The drag chain that feeds each driver head ends behind the head's top plate, and something has to hold it there. Origin: the middle of the plate's rear edge, at its underside, with y to the rear. The plate has M4 threads from below at x = ±10, y = -9. A motor hangs under it and can come as far back as y = -16.5. The hood's skin reaches y = 1.2 and comes down level with the underside. The chain's end is 45 wide, centred on y = 26, and must lie 6 above the underside. Its two M3 screws are 30 apart across the chain, 16 mm outboard of the middle; outboard is left on one head and right on the other. The head ramps at 6.9 m/s², and hands will catch the chain, so allow 50 N at its screws. We make 400 a year.

The bracket has to pass under the hood's skin and then rise 6 mm behind it. I mill that step from one block of 6061: a 3 mm flange under the top plate, and a pad 45 mm deep that starts 2.3 mm clear of the skin. A bent sheet could make the step, but the pad also has to hold M3 threads, and solid metal gives them 9 mm.

The flange starts at y = -16, just behind the motor's rearmost position.

Both heads use the same piece. It is 42 mm wide with chain holes at x = +16 and -16, and each head uses its outboard pair.

A 50 N pull acts 35 mm from the M4 screws. Across the holes the flange has 33 x 3 mm left, which gives about 35 N/mm², low for this alloy.

The model, in build123d:

```python
"""X chain bracket. Carries the chain's moving end behind the hood, two bend radii above the fixed end.
The origin here lies 78 mm in front of the brief's: the top plate's rear edge is at y = 78. x and z are the same."""

from build123d import *

UP = (0, 0, 1)
RIGHT = (1, 0, 0)
AFT = (0, 1, 0)
SIDES = (-1, 1)  # left, right
CUT = Mode.SUBTRACT
CLEARANCE = {2.5: 2.9, 3: 3.4, 4: 4.5, 5: 5.5, 6: 6.6, 8: 9}
BRACKET_T = 3
BEAM_Z = 471
BEAM_H = 104
X_CHAIN = dict(wide=45, high=20, radius=52, link=28, wall=4, bar=0.9)  # its outer bars close it like lids
X_CHAIN_Y = 618
X_CHAIN_SCREWS = (-15, 15)
X_CHAIN_LEAD = 16  # the moving end stands so far outboard, and keeps a straight link at the inner end of travel
Z_Y = 514
Z_Z = 399
Z_L = 222
X_BRACKET_SCREWS = [(s * 10, 69) for s in SIDES]


def span(size, middle=0):
    return middle - size / 2, middle + size / 2


def at_z(z, points, about=(0, 0)):
    return [(x + about[0], y + about[1], z) for x, y in points]


def facing(point, out, along=None):
    """A place whose z points out of a face."""
    return Plane(point, x_dir=along or (AFT if abs(Vector(out).X) > 0.9 else RIGHT), z_dir=out).location


def block(x, y, z, mode=Mode.ADD):
    """A box between the given limits."""
    with Locations((sum(x) / 2, sum(y) / 2, sum(z) / 2)):
        Box(abs(x[1] - x[0]), abs(y[1] - y[0]), abs(z[1] - z[0]), mode=mode)


def drilled(points, out, d, deep):
    with Locations(*[facing(p, out) for p in points]):
        Cylinder(d / 2, deep, align=(Align.CENTER, Align.CENTER, Align.MAX), mode=CUT)


X_CHAIN_Z = BEAM_Z + BEAM_H / 2
X_CHAIN_PAD = X_CHAIN_Z + 2 * X_CHAIN["radius"] - Z_Z - Z_L

chain, wide = X_CHAIN_Y - Z_Y, span(2 * X_CHAIN_LEAD + 10)
with BuildPart() as bracket:
    block(wide, (X_BRACKET_SCREWS[0][1] - 7, chain + X_CHAIN["wide"] / 2), (-BRACKET_T, 0))
    block(wide, span(X_CHAIN["wide"], chain), (0, X_CHAIN_PAD))
    drilled(at_z(0, X_BRACKET_SCREWS), UP, CLEARANCE[4], BRACKET_T)
    drilled([(s * X_CHAIN_LEAD, chain + y, X_CHAIN_PAD) for s in SIDES for y in X_CHAIN_SCREWS], UP, 3, X_CHAIN_PAD + BRACKET_T)

result = bracket.part
```
